The servo reads its output angle with a potentiometer, and this little piece joins the two. Any play in it shows up as an error in position.

It lives in a pocket in the underside of an aluminium gear: a slot with round ends, 5.0 mm long, 3.3 mm wide and 2.2 mm deep. It must stay there when the gear is lifted out.

From below comes the potentiometer's 3 mm shaft. Its end is flatted to a blade 1.3 mm thick with a chisel point, and it enters up to 1.9 mm deep. The gear can float 0.2 mm along the axis while the shaft does not, so the blade has to slide. At assembly the blade may stand a few degrees off.

The torque is only the potentiometer's friction. Travel is 95 degrees each way, in grease. 20,000 a year.

Two fits pull against each other here: tight in the gear, yet free to slide on the blade without play. If the whole outline were pressed in, the pocket would squeeze the slot shut on the blade.

So only the round ends are pressed, 0.05 mm over the pocket's size. The long sides are trimmed to 3.0 mm, which leaves the cheeks free by 0.15 mm a side. In the gear, the finished slot between them is 1.29 mm, so the cheeks, just over 0.8 mm thick, spring 0.01 mm on the blade. That takes up the play and still lets it slide, but a slot simply drawn at 1.29 mm wouldn't ensure it. Moulding can easily miss by 0.02 mm, and a slot that much too wide leaves 0.01 mm of play, which is 0.2 degrees each way on the 2.7 mm wide blade. The pressed ends also reach past the last 0.16 mm of the slot at each end, and push the cheeks in there, by up to 0.03 mm a side. With a moulding miss of 0.02 mm, that can make the slot 0.08 mm too narrow, and a core can be ground thinner but not thicker. So the slot is drawn 0.1 mm wider, at 1.39 mm, and the mould's core for it starts at that size. The core is ground down after first shots until the slot, measured with the piece pressed into a gear, is 1.29 mm within 0.01.

Acetal has the spring and the low friction for this, and moulding suits so small a piece. The slot is 3.4 mm long, for the 3 mm shaft. Its mouth opens in a 0.3 mm funnel that turns the chisel point into line, and a chamfer on top leads the piece into its pocket.

The model, in build123d:

```python
"""Coupler. Only its round ends are pressed into the gear. Its cheeks stand free and spring on the blade, which slides with the gear's end float."""

from build123d import *

COUPLER_PRESS, BLADE_GRIP = 0.05, 0.01  # the coupler's ends in the output gear; its cheeks on the potentiometer's blade
MOUTH = 0.3
KEY_L, KEY_W, KEY_H = 5, 3.3, 2.2  # the coupler's pocket
COUPLER_W, COUPLER_SLOT_L = 3, 3.4
BLADE_T = 1.3
CORE_STOCK = 0.1  # the slot's core starts so much too thick, and is ground down until the slot, pressed into a gear, grips the blade
ON_FLOOR = (Align.CENTER, Align.CENTER, Align.MIN)

with BuildPart() as coupler:
    with BuildSketch():
        SlotOverall(KEY_L + COUPLER_PRESS, KEY_W + COUPLER_PRESS)
    extrude(amount=KEY_H)
    chamfer(coupler.faces().sort_by(Axis.Z)[-1].edges(), MOUTH)
    Box(2 * KEY_L, COUPLER_W, KEY_H, align=ON_FLOOR, mode=Mode.INTERSECT)
    with BuildSketch(Plane.YZ):
        half = (BLADE_T - BLADE_GRIP + CORE_STOCK) / 2
        Polygon((-half - MOUTH, 0), (half + MOUTH, 0), (half, MOUTH), (half, KEY_H), (-half, KEY_H), (-half, MOUTH), align=None)
    extrude(amount=COUPLER_SLOT_L / 2, both=True, mode=Mode.SUBTRACT)

result = coupler.part
```
